Permanent magnets on a servo motor's rotor need a steel carrier that fixes their angle and closes their magnetic path. This core carries an outermost row.

- Shaft: 50.05 mm seat, with a key 14 mm wide whose top is 28.5 mm from the axis. The 45 mm key is shared equally with the next core, hub to hub.
- On the front core, a shaft collar of 56 mm diameter reaches to 25 mm from the hub end.
- Six magnets, 41 mm wide and 56.8 mm long, with flat undersides 41.5 mm from the axis. The row is turned 3.75° from the key.
- A balance ring with a 68.07 mm spigot, 6 mm long, presses into the outer end.
- A band of 97.6 mm inside diameter goes over the magnets.
- Torque: 18 N m peak, a quarter of the motor's 72.
- 3,000 a year.

The core is flux path and carrier at once, so it is solid S355, turned and then milled. The keyway has square corners inside the bore, so it is broached, straight through the hub.

It is 57 mm long, just over the magnets. Six flat seats, 41.2 mm wide, run straight through, so a cutter passes end to end. Ribs at least 5.8 mm wide remain between them and hold the magnets sideways. The 95 mm outside keeps the ribs below the band.

A recess of 68 mm, 32 mm deep, leaves a 25 mm hub. It clears the shaft collar, gives the hub a face to stop on, and takes the balance ring's spigot. The wall under a magnet's middle is 7.5 mm, and it thickens to 13.5 mm at the ribs, where the flux crosses between poles.

The 50 mm bore is shrunk on with 0.05 mm of interference. The keyway sets the angle and backs up the grip: 18 N m at 25 mm radius is only 720 N.

CAD program (build123d, mm):

```python
"""Rotor core. One row of magnet seats, offset from the keyway. Two cores lie hub to hub on each key, and the one turned end for end has its offset the other way."""

from build123d import *

SLOTS = 36
POLES = 6
CORE_L = 57
CORE_D = 95
CORE_BORE = 50
RECESS_D, RECESS_DEPTH = 68, 32
SEAT_R, SEAT_W = 41.5, 41.2
STAGGER = 360 / SLOTS / 4  # four rows, each a quarter of a slot on: this cancels the first three waves of cogging
END_OFFSET = 1.5 * STAGGER
KEYWAY_W = 14.04
KEYWAY_TO = 28.8
BASE = (Align.CENTER, Align.CENTER, Align.MIN)


def C(size):
    return "chamfer", size


def R(size):
    return "radius", size


def outline(points, plane=Plane.XZ):
    """A closed sketch through corners (u, v), or (u, v, C(...) or R(...)); on XZ it is a half section to revolve."""
    with BuildSketch(plane, mode=Mode.PRIVATE) as sketch:
        Polygon(*[point[:2] for point in points], align=None)
        for u, v, (kind, size) in (point for point in points if len(point) == 3):
            corner = sketch.vertices().sort_by_distance((u, v, 0))[0]
            (chamfer if kind == "chamfer" else fillet)(corner, size)
    return sketch.sketch


CORE_RECESS = [(CORE_D / 2, CORE_L, C(0.3)), (RECESS_D / 2, CORE_L, C(0.5)), (RECESS_D / 2, CORE_L - RECESS_DEPTH, R(2)), (CORE_BORE / 2, CORE_L - RECESS_DEPTH, C(1))]
CORE_HUB = [(CORE_BORE / 2, 0, C(1)), (CORE_D / 2, 0, C(0.3))]
offset = END_OFFSET

with BuildPart() as core:
    revolve(outline([*CORE_RECESS, *CORE_HUB]), Axis.Z)
    with PolarLocations(SEAT_R + 5, POLES, offset):
        Box(10, SEAT_W, CORE_L, align=BASE, mode=Mode.SUBTRACT)
    with Locations((KEYWAY_TO / 2, 0)):
        Box(KEYWAY_TO, KEYWAY_W, CORE_L, align=BASE, mode=Mode.SUBTRACT)

result = core.part
```
